A bench spectrophotometer measures a drop between two tips. The upper tip hangs on a hinged aluminium arm, and this part sets the height at which the lowered arm comes to rest.

- Arm: 9 mm thick, its underside 12 mm above the head plate when closed. An 8 mm hole, threaded if wanted, goes through it 55 mm from the pivot.
- Landing: the end of a 6 mm magnetic steel pin, flush with the plate and in line with that hole.
- It carries a 5 x 5 mm round magnet that draws the arm onto the pin. The magnet sits close to the pin but never strikes it. A Hall sensor 10.5 mm to the side reads the same magnet.
- The pivot is 9 mm above the plate. A hump 8 mm high, its near face 61 mm from the pivot, must be cleared as the arm swings.
- Load: 25 N pressed on the closed arm, 92 mm from the pivot.
- 3,000 a year.

Pressing 25 N at 92 mm puts 25 × 92/55 = 42 N on the pin.

The stop is turned from 6061 aluminium and anodised. Aluminium lets the magnet's field through to pin and sensor; a steel body would lead it away.

A 10 mm body, 12 mm long, seats its shoulder on the arm's underside. Its length alone then sets the height, however the thread starts. The M8 x 1 thread fills the arm's hole, behind a 2 mm neck in which the thread runs out.

The magnet goes in from the threaded end, down a 5.1 mm bore that stops 1 mm short of the landing face. That floor meets the pin, so the brittle magnet doesn't. The magnet is glued in, as it has 0.1 mm of play and the bore stays open behind it when the arm is raised. The pin is wider than the bore, so the wall takes the load: 42/(π/4 × (6² − 5.1²)) = 5.3 MPa.

As the arm lifts, the body's lower corner swings at √(60² + 8.5²) = 60.6 mm, which clears the hump by 0.4 mm.

The part in build123d (millimetres):

```python
"""Arm stop."""

from build123d import *

PIVOT_Z = 9
ARM_UNDER = 3
STOP_L = PIVOT_Z + ARM_UNDER
STOP = [(0, 0), (4.5, 0), (5, 0.5), (5, STOP_L), (3.4, STOP_L), (3.4, STOP_L + 2), (4, STOP_L + 2), (4, STOP_L + 8.4), (3.4, STOP_L + 9), (2.55, STOP_L + 9), (2.55, 1), (0, 1)]
points = STOP

with BuildPart() as piece:
    with BuildSketch(Plane.XZ):
        Polygon(*points, align=None)
    revolve(axis=Axis.Z)

result = piece.part
```
